When a crane's support leg is pulled out, its inner tube levers against one wall at the mouth of the outer tube. That wall is only 4.5 mm thick and needs help.

- Outer tube: 80 mm wide across the loaded wall.
- Two plates stand against the tube's sides, 80 apart, and rise past the loaded wall.
- The inner tube bears through a liner that fills the last 50 mm of the tube.
- Force on the wall: 54 kN outward, from 14.4 kN at the foot.
- A cylinder's eye, 30 in radius, is pinned 60 above the wall's outer face and needs its room.
- Outdoor use. 80 pieces a year.

Left alone, the wall would have to bend across its 80 mm width, and 4.5 mm cannot do that under 54 kN. The two side plates are stiff and already there, so I bridge them: a plain rectangle of S355, laser-cut, laid on the wall and welded to both plates and to the tube.

It is 12 mm thick and 70 long. Spread over the width, the load bends it with 54,000 × 80 / 8 = 540,000 N mm. Divided by 70 × 12² / 6 = 1,680 mm³ that is 321 MPa with free ends, under the steel's yield of 355, and less with the ends welded. At 8 mm thick the same sum gives 720 MPa, well past yield.

The 70 mm length covers all but the last 4 mm of the liner and runs on behind it. The cylinder's eye keeps 18 mm of air.

The model, in FreeCAD:

```python
"""Leg strap. Bridges the head plates over the wall that the extension bears on."""

import FreeCAD as App
import Part
from FreeCAD import Vector

CHEEK_T = 12
LEG = (80, 120, 4.5)
STRAP_H = 70

strap = Part.makeBox(LEG[0], CHEEK_T, STRAP_H, Vector(-LEG[0] / 2, -CHEEK_T, -STRAP_H))

result = strap
Part.show(result)
```
